- A toy robot's shoe has a driven wheel in front; this part carries its heel.
- Datum: the roller's axis, 4.5 mm above the floor and 51 mm behind the driven wheel.
- It runs on a fixed steel pin, 2 mm across.
- Side faces of the shoe stand 12.6 mm apart; the opening in the sole is 10 mm long.
- Motion: up to 0.23 m/s straight ahead. When the robot spins on the spot, the heel is dragged sideways.
- Load: 0.85 N standing, 1.7 N in a hard start, 20 N when a child presses down.
- Smooth floors, some dust, no grease.
- 200,000 a year.

This is a wheel that also has to skid, because it can't steer when the robot spins. A rubber tread would grip and fight the motors. Bare acetal slides on the floor and runs dry on steel, so the roller is one plain moulding.

The axis height sets the diameter at 9 mm. The width is 12 mm, which leaves 0.3 mm at each side. That gives a long bearing: 20 N over 2 x 12 mm is 0.8 MPa. The bore is 2.16 mm, free on the pin even with some dust.

The tread is crowned by 0.2 mm toward each end and then bevelled. It touches the floor near its middle, so a sideways drag doesn't catch on an edge. The mould parts at the crown, and the fall to each side serves as draft, so the parting line costs no extra shape.

The part in build123d (millimetres):

```python
"""Heel roller, drawn standing on end: its axis, level in the shoe, is z here, and the middle of its width is at z = 0."""

import math
from build123d import *

CURVE = -1
PIN_D = 2
ROLLER_D = 9
ROLLER_W = 12


def slope(degrees):
    return math.tan(math.radians(degrees))


def sin(degrees):
    return math.sin(math.radians(degrees))


def offset_corners(points, grow, closed=True):
    """The corners of an outline moved outward, or those of an open line moved to its right."""
    flat = [Vector(p[0], p[1]) for p in points]
    turning = math.copysign(1, sum(a.cross(b).Z for a, b in zip(flat, flat[1:] + flat[:1]))) if closed else 1
    out = []
    for k, here in enumerate(flat):
        ways = [(flat[(i + 1) % len(flat)] - flat[i]).normalized() for i in (k - 1, k) if closed or 0 <= i < len(flat) - 1]
        first, second = (Vector(way.Y, -way.X) * turning for way in (ways[0], ways[-1]))
        place = here + (first + second) * (grow / (1 + first.dot(second)))
        radius = points[k][2] if len(points[k]) > 2 else 0
        convex = math.copysign(1, ways[0].cross(ways[-1]).Z * turning)
        out.append((place.X, place.Y, max(radius + grow * convex, 0.2) if radius > 0 else radius))
    return out


def outline(points, z=0, grow=0):
    """The closed wire of an outline at height z."""
    points = offset_corners(points, grow)
    first = next(k for k, p in enumerate(points) if p[2] != CURVE)
    points = points[first:] + points[:first]
    at = [Vector(p[0], p[1], z) for p in points]
    runs, edges = [[]], []
    for k, (_, _, radius) in enumerate(points):
        if radius > 0:
            back, on = ((at[i % len(at)] - at[k]).normalized() for i in (k - 1, k + 1))
            half = back.get_angle(on) / 2
            start, end = (at[k] + way * (radius / slope(half)) for way in (back, on))
            edges.append(Edge.make_three_point_arc(start, at[k] + (back + on).normalized() * (radius / sin(half) - radius), end))
            runs[-1].append(start)
            runs.append([end])
        else:
            runs[-1].append(at[k])
            if radius != CURVE:
                runs.append([at[k]])
    runs[-1] += runs.pop(0)
    sides = [Edge.make_line(*run) if len(run) == 2 else Edge.make_spline(run, parameters=list(range(len(run)))) for run in runs]
    return Wire([*sides, *edges])


def turned(profile, at=(0, 0, 0), along=(0, 0, 1)):
    """A profile of (radius, height) revolved about an axis; its seam lies toward -z, or toward +y on an upright axis."""
    base = Plane(at, x_dir=(0, 1, 0) if along[2] else (0, 0, -1), z_dir=along)
    return base.location * Solid.revolve(Face(Plane.XZ.location * outline(profile)), 360, Axis.Z)


r, half, bore = ROLLER_D / 2, ROLLER_W / 2, PIN_D / 2 + 0.08
with BuildPart() as roller:
    add(turned(((bore, -half), (r - 0.9, -half), (r - 0.2, 0.7 - half), (r, 0), (r - 0.2, half - 0.7), (r - 0.9, half), (bore, half))))

result = roller.part
```
